- The front of a 1U drawer: the user pulls it out here with four fingers, and the folded screen's edge rests on it.
- Datums: tray's front face (forward), centre line (x, right positive), bottom of the rack unit (z).
- Tray face: flat from z = 4 to 21, x = ±200. It has 3.4 mm holes at z = 17, x = -185, -125, -65, 10, 78, 125 and 176. Tapping screws, 2.9 x 9.5 mm, come through them from inside the tray; its sheet is 1.2 mm thick.
- Screen edge: comes down to z = 22.2, 6 to 24 mm forward.
- USB socket at x = 155, z = 12.2, for a plug 12 x 4.5; its board reaches 7.5 mm forward. Lamp, 5 mm across, at x = 187, z = 10.5.
- Limits: 60 mm forward, x = ±224 (±219 in the first 2.5 mm, beside the rack ears), z from 0 to 22.2.
- Load: 100 N down on the front lip.
- Indoors, 0 to 50 °C; 2,000 a year.

Grip, windows and screw points in one piece call for injection moulding, here in ABS with 2.4 mm walls.

The grip is a slot through the top, 110 x 16 mm, with its own wall round it. It lies from 24.5 to 40.5 mm forward, clear of the folded screen's edge, which reaches 24 mm. A slot that began at 21.5 mm would have 2.5 mm covered by that edge, and leave 13.5 mm for the fingers. The label field beside the slot is in line with it. That part projects 50 mm; to the right, where the socket and lamp are, 14.5 mm is enough. The top is level for 13 mm, where the screen's edge rests, and then slopes down at 18°.

The USB window is 17 x 9 mm, so that it takes not only the plug's metal end but also its grip, which may be 16 x 8 mm. The wall's outside is 4.6 mm ahead of the board's edge, so with the socket's mouth at that edge, a window of 15 x 8 mm would stop such a plug 4.6 mm short.

The load of 100 N at 50 mm tips the moulding about the lower edge of the tray's flat face, 13 mm below the screws. They share 100 x 50 / 13 = 385 N, about 55 N each if even. Each of the seven screws has a 5.8 mm boss with a 2.3 mm pilot hole, on a rib that also bears on the tray.

The shell and grip are drafted to open vertically. The pilot holes need a side core from the rear, the two windows one from the front. Ribs are at most 1.4 mm thick, 58% of the wall, where about 60% is usual; at 1.8 mm they would be 75% of it, and leave sink marks in the top. The bosses run into the top 6 mm wide, and sink marks will form there. The top therefore gets a grained surface, etched into the mould, to hide them. The model lacks the grain, so the mould's drawing must call for it.

The part in CadQuery (millimetres):

```python
"""Front moulding. Forward of the tray's front face is -y; the pan is the tray's sheet-metal body."""

from math import cos, radians, sin, tan
import cadquery as cq

SKIN_T = 1.2
PAN_Z = 1
PAN_TOP = 21
DECK_Z = PAN_TOP + SKIN_T
USB_X, USB_Z, USB_WINDOW, LAMP_X, LAMP_Z, LAMP_D = 155, 12.2, (17, 9), 187, 10.5, 5  # USB type A, with a grip of up to 16 x 8
FRONT_PLAN = [(-220, 10), (-208, -50), (84, -50), (109, -14.5), (218, -14.5), (218, 10)]
FRONT_WALL, FRONT_LEAN, FRONT_BROW, FRONT_SLOPE = 2.4, 12, -13, 18
GRIP_AT, GRIP_SIZE, LABEL_AT, LABEL_SIZE = (8, -32.5), (110, 16, 8), (-119, -32.5), (122, 16, 8)  # clear of the folded screen's edge
FRONT_SCREWS, FRONT_SCREW_Z, BOSS_D, PILOT_D, PILOT_L = (-185, -125, -65, 10, 78, 125, 176), 17, 5.8, 2.3, 9


def slanted(at, size, radius=1, grow=0):
    """The leaning field of the styling: length, height and lean."""
    w, h, lean = size[0] / 2 + grow, size[1] / 2 + grow, size[2] / 2 * (1 + 2 * grow / size[1])
    corners = [(-w - lean, -h), (w - lean, -h), (w + lean, h), (-w + lean, h), (-w - lean, -h)]
    return cq.Sketch().polygon([(at[0] + x, at[1] + y) for x, y in corners]).vertices().fillet(radius)


def trapezoid(width, height, angle):
    """Corners of a trapezoid that stands on its narrow side."""
    foot = width / 2 - height / tan(radians(angle))
    return [(-foot, 0), (foot, 0), (width / 2, height), (-width / 2, height)]


def front_body(inset=0):
    """The front moulding's outside, or the same shape a wall further in."""
    plan = cq.Wire.makePolygon([cq.Vector(x, y, 0) for x, y in FRONT_PLAN], close=True)
    if inset:
        plan = plan.offset2D(-inset, "intersection")[0]
    plan = plan.fillet2D(7.5 - inset, [v for v in plan.Vertices() if v.Y < 0])

    def slope_z(y):
        return DECK_Z + (y - FRONT_BROW) * tan(radians(FRONT_SLOPE)) - inset / cos(radians(FRONT_SLOPE))

    side = (
        cq.Workplane("YZ")
        .polyline([(0, 0), (0, slope_z(0)), (-60, slope_z(-60)), (-60, 0)])
        .close()
        .extrude(250, both=True)
    )
    body = (
        cq.Workplane("XY", origin=(0, 0, PAN_Z))
        .placeSketch(cq.Sketch().face(plan))
        .extrude(DECK_Z - PAN_Z - inset, taper=FRONT_LEAN)
        .intersect(side)
    )
    return body.edges("|X").edges(">Z").edges("<Y").fillet(8 - inset)


def top_rims(body):
    """The edges round the front moulding's top, or round its ceiling, but for those at the pan."""
    edges = [e for face in body.faces().vals() if face.normalAt().z > 0.9 for e in face.Edges()]
    return [e for e in edges if sum(e.isSame(other) for other in edges) == 1 and e.Center().y < -1]


def front_room():
    room = front_body(FRONT_WALL)
    grip_wall = (  # wall round the finger slot
        cq.Workplane("XY", origin=(0, 0, PAN_Z))
        .placeSketch(slanted(GRIP_AT, GRIP_SIZE, 3.5, FRONT_WALL - 0.4))
        .extrude(DECK_Z, taper=-1)
    )
    room = room.cut(grip_wall)
    for x in FRONT_SCREWS:  # a rib that bears on the pan
        rib = (
            cq.Workplane("XZ", origin=(x, 0, PAN_Z))
            .polyline(trapezoid(1.4, DECK_Z, 89.3))
            .close()
            .extrude(-GRIP_AT[1] if abs(x - GRIP_AT[0]) < GRIP_SIZE[0] / 2 else 50)
        )
        room = room.cut(rib)
    roots = [
        e
        for e in room.edges().vals()
        if e.Center().y < -1
        and abs(e.tangentAt(0.5).z) > 0.9
        and any(abs(e.Center().x - x) < 2 for x in FRONT_SCREWS)
    ]
    room = room.newObject(top_rims(room) + roots).fillet(FRONT_WALL / 2)
    for x in FRONT_SCREWS:  # a screw boss on each rib; the top's grain hides its sink mark
        boss = (
            cq.Workplane("XZ", origin=(x, 0, FRONT_SCREW_Z))
            .circle(BOSS_D / 2)
            .extrude(PILOT_L + 2)
            .polyline(trapezoid(BOSS_D + 0.2, 5, 88.9))
            .close()
            .extrude(PILOT_L + 2)
        )
        room = room.cut(boss)
    return room


def front_pilots():
    return (
        cq.Workplane("XZ")
        .pushPoints([(x, FRONT_SCREW_Z) for x in FRONT_SCREWS])
        .circle(PILOT_D / 2)
        .extrude(PILOT_L)
    )


def front_windows(reach=30):
    usb = (
        cq.Workplane("XZ", origin=(USB_X, -7.5, USB_Z))
        .rect(*USB_WINDOW)
        .extrude(reach)
        .edges("|Y")
        .fillet(0.8)
    )
    lamp = cq.Workplane("XZ", origin=(LAMP_X, -7.5, LAMP_Z)).circle(LAMP_D / 2 + 0.05).extrude(reach)
    return usb.union(lamp)


front = front_body()
front = front.newObject(top_rims(front)).fillet(1.5)
front = front.cut(front_room())

grip = (
    cq.Workplane("XY", origin=(0, 0, DECK_Z))
    .placeSketch(slanted(GRIP_AT, GRIP_SIZE, 2))
    .extrude(-DECK_Z, taper=1)
)
front = front.cut(grip)

slope = cq.Plane(
    origin=(0, FRONT_BROW, DECK_Z),
    xDir=(1, 0, 0),
    normal=(0, -sin(radians(FRONT_SLOPE)), cos(radians(FRONT_SLOPE))),
)
label = (  # label field
    cq.Workplane(slope)
    .placeSketch(slanted((LABEL_AT[0], (LABEL_AT[1] - FRONT_BROW) / cos(radians(FRONT_SLOPE))), LABEL_SIZE, 1.5))
    .extrude(-0.6, taper=25)
)
front = front.cut(label)

result = front.cut(front_pilots()).cut(front_windows())
```
